Two identical thumb dials, for volume and playing speed, sit in the back of a handheld tape recorder. At 200,000 recorders that makes 400,000 dials a year. Each turns a flat potentiometer soldered to the board behind the wall.

All heights are from the case's outer back face, going inward:
- the wall is 1.2 mm thick and has a 14.3 mm hole, concentric with the potentiometer;
- the potentiometer's rotor starts at 2.8 mm and has a through slot of 3.1 x 1.1 mm;
- the potentiometer's fixed base lies behind the rotor and starts at 3.8 mm;
- the circuit board starts at 4.0 mm.

The dial turns 130 degrees each way. It goes onto the rotor before the case is closed and needs no other fastening. The recorder must lie flat on a table, a thumb must be able to turn the dial, and the hole mustn't show a gap into the case.

Nothing may stand out from the back, so the dial is turned by its face, not its rim. Twelve radial ribs rise 0.45 mm from the face and end 0.05 mm below the case's surface.

The knob is 14 mm across, 0.15 mm clear of the hole all round. Behind the wall it widens to a 16 mm flange, which covers the gap and keeps the dial from being pulled out. The flange starts 0.05 mm behind the wall.

The drive is a blade 3.0 mm long and 1.16 mm thick. In the 1.1 mm slot it has 0.06 mm of interference, so it presses in and stays. Its chamfered tip finds the slot and ends at 3.8 mm, where it just meets the potentiometer's base, so the dial can't be pressed in any deeper.

I mould it in ABS. A ring-shaped recess in the rear leaves the disc 1.1 mm thick, close to the flange's 0.95 mm, which limits sink marks on the face. The gate goes on the flange, where the wall hides it.

CAD program (CadQuery, mm):

```python
"""Dial. Volume and speed; its blade is pressed into the potentiometer before the case is closed."""

import cadquery as cq

WALL = 1.2
GAP = 0.05
DIAL_D = 14

body = (
    cq.Workplane("XZ")
    .polyline([
        (0, 0.5),
        (DIAL_D / 2 - 0.4, 0.5),
        (DIAL_D / 2, 0.9),
        (DIAL_D / 2, WALL + GAP),
        (DIAL_D / 2 + 1, WALL + GAP),
        (DIAL_D / 2 + 1, 2.2),
        (DIAL_D / 2 - 1, 2.2),
        (DIAL_D / 2 - 1.3, 1.6),
        (2.3, 1.6),
        (2, 2.7),
        (0, 2.7),
    ])
    .close()
    .revolve(360, (0, 0, 0), (0, 1, 0))
)

ribs = (
    cq.Workplane("XY", origin=(0, 0, 0.5))
    .polarArray(4.6, 0, 360, 12)
    .slot2D(3.6, 0.9)
    .extrude(-0.45)
)

blade = (
    cq.Workplane("YZ")
    .polyline([(-0.58, 2.7), (0.58, 2.7), (0.58, 3.5), (0.35, 3.8), (-0.35, 3.8), (-0.58, 3.5)])
    .close()
    .extrude(1.5, both=True)
)

result = body.union(ribs).union(blade)
```
